- Closes the underside of a forklift's frame below the battery bay and ties its walls together.
- Datum: vehicle's middle x 0, tail y 0, ground z 0, in mm.
- Cross walls: the rear one's front face is at y 545, the front one's rear face at y 1,130. At this height the front one ends at x ±355.
- Side skirts: inner faces at x ±538, tops at z 460.
- Load wheels of 280 diameter turn outside x ±355, with their axle at y 1,265.
- A charging contact hangs below, its foot (250 x 120) at z 100, centred on x 175, y 700. It has four M8 screws at ±110 and ±45; two 12 mm leads rise from it, 25 either side of its middle.
- The 1,500 kg load and the mast bend the frame with up to 15 kN m.
- Weight this low down is welcome, as it steadies the truck.
- 60 a year.

One flat plate does it, laser-cut from 25 mm S235 and welded to the walls and skirts. As the bottom of the frame it takes about 15 kN m / 0.35 m = 43 kN, which is 2 MPa across the section at the cable window. So strength doesn't set the thickness. Weight does: the plate is about 120 kg, low in the frame. The 25 mm also hold full M8 threads for the charging contact, tapped straight through, so no nuts are needed above.

Between x ±355 the plate runs forward to the front cross wall. Outside that it stops at y 1,085, which leaves 40 behind the load wheels. The inner corners of this step have a radius of 15, so that no sharp notch sits beside the wheels.

The window for the leads is 130 x 50 with round corners. It stays within the contact's foot, which covers it from below.

The part in CadQuery (millimetres):

```python
"""Belly plate. Here z = 0 is its underside, which lies 100 above the ground; x and y are the vehicle's."""

import cadquery as cq

half_width = 550
skirt_t = 12
inner_x = half_width - skirt_t
rear_wall_y, rear_wall_t = 495, 50
front_wall_y, front_wall_t = 1160, 30  # y of its front face
bay_rear, bay_front = rear_wall_y + rear_wall_t, front_wall_y - front_wall_t
belly_t = 25
belly_front = 1085
contact_at = (175, 700)
contact_holes = [(x, y) for x in (-110, 110) for y in (-45, 45)]
cheek_x = 330
cheek_t = 25


def symmetric(*corners):
    """An outline from its right half."""
    return [*corners, *[(-x, y) for x, y in reversed(corners)]]


tongue_x = cheek_x + cheek_t

plate = (
    cq.Workplane("XY")
    .polyline(symmetric((inner_x, bay_rear), (inner_x, belly_front), (tongue_x, belly_front), (tongue_x, bay_front)))
    .close()
    .extrude(belly_t)
    .edges("|Z")
    .edges(cq.selectors.BoxSelector((-tongue_x - 1, belly_front - 1, -1), (tongue_x + 1, belly_front + 1, belly_t + 1)))
    .fillet(15)
)

contact = cq.Workplane("XY", origin=(*contact_at, 0))
holes = contact.pushPoints(contact_holes).circle(8 / 2).extrude(belly_t)
window = contact.rect(130, 50).extrude(belly_t).edges("|Z").fillet(20)

result = plate.cut(holes).cut(window)
```
